- Closes the throat of a robot's forked forearm, between a swinging wrist and the motor behind it.
- Datum: wrist axis, x forward, z up.
- Fork: cheeks 69 mm apart and 6.5 mm thick. The gap ends at x = −100 on top and −72 underneath, with 12 mm corners. The outer skin should run on from the forearm's.
- Each cheek has two 3.4 mm holes at x = −52, z = ±5.
- Wrist: barrel of 40 mm radius; its nose, Ø64 in front and 67 mm high at x = 31, bends 120° up and down.
- Motor: 40 mm square, comes forward to x = −59.5 when its belt is changed.
- A circuit board on a shelf reaches x = −74 at z = 21 to 30.
- No load but wiping; white; 120 a year.

This piece is what remains between two moving things. In front, the face stands at x = −43, 3 mm off the wrist's barrel. Above and below it slopes back at the 120° of the bent nose, 34.2 mm from the nose's axis, which just clears its thicker root.

Behind, the middle ends at x = −58.5, so the motor still has 1 mm when it is slid forward. That middle is 15.5 mm thick and takes the screws; above and below them the back is cut away.

The top is dished between side walls of about 5 mm, and its sloping floor passes over the board.

Such a shape has undercuts on most sides, so I print it in PA12 powder and paint it. It is 0.3 mm smaller than the gap on each side. Small 6 mm pads round the screw holes bridge that gap, so the screws don't bend the cheeks. The 2.3 mm holes take 2.9 mm tapping screws.

The model, in CadQuery:

```python
"""Scoop."""

import math
import cadquery as cq

FORE_L = 265
SEAM = 0.3
ELBOW_FRONT = 80
FORE_ROOT = ELBOW_FRONT + 1.5 - FORE_L
FORE_SIDE = 51
FORK_GAP = 34.5
FORE_ROWS = [(0, 65, -46, 40.5), (20, 64.3, -45.3, 40.3), (37, 60.5, -41.5, 39.6), (FORE_SIDE, 51, -30, 38), (FORE_SIDE + 4, 46.5, -24.5, 37.2)]
SCOOP_TOP_X = -100
SCOOP_LOW_X = -72


def side(y):
    """The plane of a link's side at y, with X and Z as its axes."""
    return cq.Workplane("XZ", origin=(0, y, 0))


def fore_edge(top, r, way):
    """The point where the line from the root's corner touches the wrist's circle."""
    turn = math.atan2(top, FORE_ROOT) - way * math.acos(r / math.hypot(FORE_ROOT, top))
    return r * math.cos(turn), r * math.sin(turn)


def fore_outline(row):
    y, top, bottom, r = row
    return (
        side(y)
        .moveTo(FORE_ROOT, top)
        .lineTo(*fore_edge(top, r, 1))
        .threePointArc((r, 0), fore_edge(bottom, r, -1))
        .lineTo(FORE_ROOT, bottom)
        .close()
        .val()
    )


def fore_skin():
    rows = [(-y, *rest) for y, *rest in FORE_ROWS[:0:-1]] + FORE_ROWS
    form = cq.Solid.makeLoft([fore_outline(row) for row in rows])
    return cq.Workplane(obj=form).intersect(cq.Workplane().box(600, 2 * FORE_SIDE, 200))


def fork_gap(play=0.0):
    """The room between the cheeks, open further back on top than underneath."""
    top, low = [
        cq.Workplane()
        .box(60 - x - play, 2 * (FORK_GAP - play), 140, centered=(False, True, False))
        .translate((x + play, 0, z))
        .edges("|Z and <X")
        .fillet(12 - play)
        for x, z in ((SCOOP_TOP_X, 0), (SCOOP_LOW_X, -70))
    ]
    return top.union(low)


def scoop_outline(z, x, w, r):
    return (
        cq.Workplane("XY", origin=(0, 0, z))
        .moveTo(0, -w)
        .lineTo(0, w)
        .lineTo(x + r, w)
        .tangentArcPoint((-r, -r))
        .lineTo(x, r - w)
        .tangentArcPoint((r, -r))
        .close()
        .val()
    )


SCOOP_HOLES = [(-52, z) for z in (-5, 5)]
SCOOP_FACE = [(-73, 58), (-43, 6), (-43, -6), (-73, -58)]  # clears the wrist's nose at 120 degrees
SCOOP_BACK = [(-110, 47), (-87, 45.5), (-56.5, 21.5), (-52, 12), (-58.5, 10), (-58.5, -10), (-52, -12), (-56.5, -21.5), (-64, -35), (-110, -35.5)]
SCOOP_ROWS = [(20, -49, 29, 10), (60, -96, 29, 12)]  # z, x of its back, half width, corner radius

face = (
    side(FORE_SIDE)
    .polyline([*SCOOP_FACE, (70, -58), (70, 58)])
    .close()
    .extrude(2 * FORE_SIDE)
    .edges("|Y")
    .edges(">>X[1]")
    .fillet(20)
)
hollow = cq.Workplane(obj=cq.Solid.makeLoft([scoop_outline(*row) for row in SCOOP_ROWS]))
back = side(FORE_SIDE).polyline(SCOOP_BACK).close().extrude(2 * FORE_SIDE)

scoop = fore_skin().intersect(fork_gap(SEAM)).cut(face).cut(hollow).cut(back)
for s in (-1, 1):
    mouths = side(s * FORK_GAP).pushPoints(SCOOP_HOLES)
    scoop = scoop.union(mouths.circle(3).extrude(s * 1))
    mouths = side(s * FORK_GAP).pushPoints(SCOOP_HOLES)
    scoop = scoop.cut(mouths.circle(2.3 / 2).extrude(s * 9))

result = scoop
```
